I need a fixed carrier under a robotic mower's housing, 20,000 a year, in wet grass. Datum: housing underside z 0, up positive; x forward from the wheel axle (mm).

It squeezes a rubber cuff, 2.6 thick, to 2 all round. The cuff lies on a 120.8 ring at x 175.

It carries four rubber buffers, 15 across with M5 threads, standing on z 0 at (190, ±203) and (392, ±172). A skirt hangs on them. The skirt's ribs, 28 apart about the centre line, stand at x 463 and must stop after 18, against 142 N.

The housing takes 4.2 screws at (76, 0), (190, ±135), (389, ±78) and five on R80 round x 175, every 65°, the middle one straight ahead. Screws at (392, ±132) must stay reachable.

Below, the cutter's guard (R109 round x 175, skids to x 315 within y ±51) rises to z −4.5. The screws' heads reach z −6.5: windows in that guard, 12 across, take the five on R80, and under the one at (76, 0) its rim rises no higher than z −8. Caster wheels sweep R70 round (338, ±128), up to z −26.

One plate does all three jobs, because cuff, buffers and stop share the same face. It is injection moulded in PP-GF30, which is stiff enough and keeps its size when wet.

The plate is 3 mm thick, which leaves 1.5 mm over the rising skids. Ribs hang 14 mm below it only where the cutter's guard does not reach: along the arms, on the nose beam and at the front of the spine. They stay 9 mm above the caster wheels.

The bore is 124.8 mm, so the cuff is squeezed from 2.6 to 2 mm. A 0.7 mm lead-in lets it slide over the wet rubber. Five screws 80 mm from the cutter's axis hold the plate flat close to the cuff.

A spine 60 mm wide runs forward to x 445 and meets the skirt's ribs after 18 mm. In the plate's section 142 N / (60 × 3) is 0.8 MPa. Two 9.2 mm holes let a driver reach the housing screws above.

The model, in build123d:

```python
"""Underside guard. Here z counts from the ground: the housing's underside, z 0 in the brief, lies at BAY_Z = 116."""

import math
from functools import cache
from build123d import *

WALL = 3
CLEAR = 4.5
WELL = 9.2
BAY_Z = 116
TUB_Y = 152
TUB_NOSE = 405
TUB_TAIL = -116
EAR = 11.5  # rim screws from the wall
RIM_SCREWS = [(TUB_NOSE + EAR, 64, 0), (392, 132, 29), (325, TUB_Y + EAR, 90), (235, TUB_Y + EAR, 90), (145, TUB_Y + EAR, 90), (55, TUB_Y + EAR, 90),
              (-45, 159, 125), (-80, 110 + EAR, 90), (TUB_TAIL - EAR, 40, 180)]  # x, y, outward direction
SKIRT_MOUNTS = [(190, 203), (392, 172)]
MOUNT_D = 15
BUMP_STOP_X = 445  # the skirt's ribs meet the guard here, after a stroke of 18
SPINDLE_X = 175
SHIELD_R = 106
SKID_REACH = 135
OPENING_R, GUARD_SCREW_R, GUARD_R = 58, 80, 107
SEAT_RING_R = OPENING_R + 2.4
CUFF_GAP = 2
CUFF_LEAD = 0.7
LIFT_AT = (100, 0)


def tan(degrees):
    return math.tan(math.radians(degrees))


def polar(r, degrees, x=0, y=0):
    return x + r * math.cos(math.radians(degrees)), y + r * math.sin(math.radians(degrees))


def pairs(spots):
    """Each spot (x, y, ...) and its twin on the right."""
    return [(x, side * y, *rest) for x, y, *rest in spots for side in (1, -1)]


def whole(half):
    """The closed outline of a symmetric half."""
    return [*half, *[(x, -y, r) for x, y, r in reversed(half) if y]]


def oblong(length, width, r, x=0, y=0):
    return [(x + sx * length / 2, y + sy * width / 2, r) for sx, sy in ((1, 1), (-1, 1), (-1, -1), (1, -1))]


def shifted(corners, by, keep_radii=False):
    """The counter-clockwise outline with each side moved inward by one distance, or by one for each side."""
    by = by if isinstance(by, list) else [by] * len(corners)
    moved = []
    for k, (x, y, r) in enumerate(corners):
        here = Vector(x, y)
        a, b = (here - Vector(corners[k - 1][:2])).normalized(), (Vector(corners[(k + 1) % len(corners)][:2]) - here).normalized()
        turn = a.cross(b).Z
        there = here + (b * by[k - 1] - a * by[k]) / turn
        moved.append((there.X, there.Y, r if keep_radii or not r else max(r - math.copysign(1, turn) * by[k], 0.5)))
    return moved


def outline(corners, z=0):
    """A closed wire of lines and corner arcs."""
    turns = []
    for k, (x, y, r) in enumerate(corners):
        here = Vector(x, y, z)
        a, b = ((Vector(*corners[j % len(corners)][:2], z) - here).normalized() for j in (k - 1, k + 1))
        half = math.radians(a.get_angle(b)) / 2
        turns.append((here + a * r / math.tan(half), here + (a + b).normalized() * (r / math.sin(half) - r), here + b * r / math.tan(half)))
    edges = []
    for (start, middle, end), after in zip(turns, turns[1:] + turns[:1]):
        if (start - end).length > 1e-6:
            edges.append(Edge.make_three_point_arc(start, middle, end))
        edges.append(Edge.make_line(end, after[0]))
    return Wire(edges)


def tiers(corners, steps):
    """A body over an outline; steps are (z, how far the outline is moved inward there)."""
    return Solid.make_loft([outline(shifted(corners, by), z) for z, by in steps], ruled=True)


def drafted(corners, z0, z1, draft=1.0, inset=0.0):
    """The outline at z0, drawn to z1 and narrowing on the way."""
    return tiers(corners, [(z0, inset), (z1, inset + abs(z1 - z0) * tan(draft))])


def prism(corners, z0, z1):
    return Solid.extrude(Face(outline(corners, z0)), (0, 0, z1 - z0))


def post(x, y, z0, z1, d, draft=0.5):
    """A round post, or the pin of a cored hole: d across at its tip z1, growing toward its root z0."""
    at = Plane((x, y, z0), z_dir=(0, 0, z1 - z0))
    if not draft:
        return Solid.make_cylinder(d / 2, abs(z1 - z0), at)
    return Solid.make_cone(d / 2 + abs(z1 - z0) * tan(draft), d / 2, abs(z1 - z0), at)


def bore(x, y, z0, z1, d):
    return post(x, y, z0, z1, d, 0)


def turned(profile, x=0, y=0):
    """A profile of (radius, z) or (radius, z, corner radius), revolved about the upright through x, y."""
    return Solid.revolve(Face(outline([(*p, 0)[:3] for p in profile])).moved(Location(Plane.XZ)), 360, Axis.Z).moved(Pos(x, y))


def fin(a, b, root, tip, thick=1.8):
    """A rib from a to b in plan, thick at its free edge and drafted toward its root."""
    run = Vector(b) - Vector(a)
    at = Location((Vector(a) + Vector(b)) / 2, (0, 0, math.degrees(math.atan2(run.Y, run.X))))
    return drafted(oblong(run.length, thick, 0), tip, root, -0.5).moved(at)


CLAMP_SCREWS = [polar(GUARD_SCREW_R, 65 * k, SPINDLE_X) for k in range(-2, 3)]
GUARD_SCREWS = [*CLAMP_SCREWS, (LIFT_AT[0] - 24, 0), *pairs([(SKIRT_MOUNTS[0][0], 135), (SKIRT_MOUNTS[1][0] - 3, 78)])]


@cache
def make_guard():
    """Squeezes the bellows' cuff onto the tub's ring, carries the skirt's mounts on its arms, and ends the skirt's stroke."""
    low, (side_x, side_y), (nose_x, nose_y), end = BAY_Z - WALL, *SKIRT_MOUNTS, MOUNT_D / 2
    beam = [(nose_x + 12, 110, 10), (nose_x + end - 0.5, nose_y + end, end - 0.6), (nose_x - end + 0.5, nose_y + end, end - 0.6), (nose_x - 12, 110, 10)]
    spine = [(BUMP_STOP_X, 30, 1), (SPINDLE_X + 80, 30, 0)]
    with BuildPart() as guard:
        add([bore(SPINDLE_X, 0, low, BAY_Z, 2 * GUARD_R), prism(oblong(28, 2 * (side_y + end), 8, side_x), low, BAY_Z), prism(whole(beam), low, BAY_Z), prism(whole(spine), low, BAY_Z)])
        ribs = [((BUMP_STOP_X - 1.2, 0), (BUMP_STOP_X - 1.2, 28.5)), ((SPINDLE_X + SKID_REACH + 12, 27.5), (BUMP_STOP_X - 1, 27.5))]
        for way in (1, -1):
            ribs += [((side_x + 11 * way, SHIELD_R + 10), (side_x + 11 * way, side_y)), ((nose_x + 10 * way, 0), (nose_x + 10 * way, 110.5)), ((nose_x + 10 * way, 110), (nose_x + 6 * way, nose_y - 6))]
        add([fin((x0, side * y0), (x1, side * y1), low + 1, low - 14, 2) for (x0, y0), (x1, y1) in ribs for side in (1, -1)])
        r = SEAT_RING_R + CUFF_GAP
        add(turned([(0, low), (r, low), (r + 0.05, BAY_Z - CUFF_LEAD), (r + CUFF_LEAD, BAY_Z), (0, BAY_Z)], SPINDLE_X), mode=Mode.SUBTRACT)
        add([bore(x, y, low, BAY_Z, CLEAR) for x, y in GUARD_SCREWS] + [bore(x, y, low, BAY_Z, 5.5) for x, y in pairs(SKIRT_MOUNTS)], mode=Mode.SUBTRACT)
        add([bore(x, y, low, BAY_Z, WELL) for x, y, _ in pairs(RIM_SCREWS[1:2])], mode=Mode.SUBTRACT)  # a rim screw and its driver pass here
    return guard.part


result = make_guard()
```
